Except for the air supply, which enters at the case's left end, all lines of a bench-top screw feeder leave through one plate at the back. It has to stay on the machine when the rear panel comes off.

Sizes are x from the case's left end and z from the bench. The plate is held only by the rear edge of an upright aluminium plate: x = 85 to 93, z = 68 to 265. The rear panel's inner face is 3.5 mm behind that edge and has a window from x = 19 to 94 and z = 77 to 187, which the plate must cover.

It takes three M12 tube unions, an M10 throttle, an M16 hose gland, an M20 driver socket, an M12 fuse holder, a snap-in mains inlet (opening 27.2 x 31.2) and an M4 earth terminal. The hose leaves at x = 55, z = 92. Allow for a 50 N pull on it. 230 V is present. We build 400 a year.

With support along one edge only, the plate is a short cantilever. The hose pulls 34 mm from the screw line: 50 x 34 = 1,700 N mm. In 2 mm steel, 116 mm high less two screw holes, that gives about 24 MPa on average, and even several times that near the lower screw is harmless. So 2 mm is enough, and the plate needs no folds.

The outline is 81 x 116 mm and laps the window by 3 mm all round. Two 4.5 mm holes for M4 screws, 82 mm apart, sit on the middle of the supporting edge.

The mains inlet goes in the middle. The three unions stand in a column at 20 mm pitch on the free side, and fuse and driver socket sit side by side above the inlet. Openings for threaded fittings are 0.3 mm over the thread.

Laser cutting makes these openings in one pass. Zinc plating keeps the surface conductive for the earth stud, whose 4 mm seat is drilled to size.

The model, in build123d:

```python
"""Socket plate."""

from build123d import *

CLEAR = {3: 3.4, 4: 4.5, 5: 5.5}
SOCKET_PLATE_X = (16, 97)
SOCKET_PLATE_Z = (74, 190)
SOCKET_PLATE_T = 2
SOCKET_PLATE_SCREW_Z = (84, 166)
HOSE_EXIT_Z, GLAND_THREAD = 92, 16
UNIONS, UNION_THREAD = [(29, 106 + 20 * k) for k in range(3)], 12
BLOW_AT = (34, 175)
BLOW_THREAD = 10
SOCKET_AT, SOCKET_THREAD = (69, 166), 20
FUSE_AT, FUSE_THREAD = (47, 155), 12
MAINS_AT, MAINS_CUT = (62, 125), (27.2, 31.2)
PLATE_EARTH_AT = (76, 96)
PLATE_T = 8
RAIL_BULKHEAD_X = 85
FACE_X = 58
OUTLET_X = FACE_X - 3


def outline(points, plane=Plane.XY, radius=0):
    """A polygon; a third number at a corner is its own radius."""
    with BuildSketch(plane) as sketch:
        corners = [p[:2] for p in points]
        clockwise = sum(a[0] * b[1] - b[0] * a[1] for a, b in zip(corners, corners[1:] + corners[:1])) < 0
        Polygon(corners[::-1] if clockwise else corners, align=None)
        for x, y, *own in points:
            if r := (own[0] if own else radius):
                fillet(sketch.vertices().sort_by_distance((x, y, 0))[0], r)
    return sketch.sketch


SOCKET_PLATE_SCREWS = [(RAIL_BULKHEAD_X + PLATE_T / 2, z) for z in SOCKET_PLATE_SCREW_Z]

(x0, x1), (z0, z1) = SOCKET_PLATE_X, SOCKET_PLATE_Z
with BuildPart() as plate:
    with BuildSketch(Plane.XZ):
        add(outline([(x0, z0), (x1, z0), (x1, z1), (x0, z1)], radius=3))
        for places, d in ((UNIONS, UNION_THREAD), ([(OUTLET_X, HOSE_EXIT_Z)], GLAND_THREAD), ([BLOW_AT], BLOW_THREAD), ([SOCKET_AT], SOCKET_THREAD), ([FUSE_AT], FUSE_THREAD)):
            with Locations(places):
                Circle(d / 2 + 0.15, mode=Mode.SUBTRACT)
        with Locations(SOCKET_PLATE_SCREWS):
            Circle(CLEAR[4] / 2, mode=Mode.SUBTRACT)
        with Locations(PLATE_EARTH_AT):
            Circle(2, mode=Mode.SUBTRACT)
        with Locations(MAINS_AT):
            RectangleRounded(*MAINS_CUT, 0.8, mode=Mode.SUBTRACT)
    extrude(amount=SOCKET_PLATE_T)

result = plate.part
```
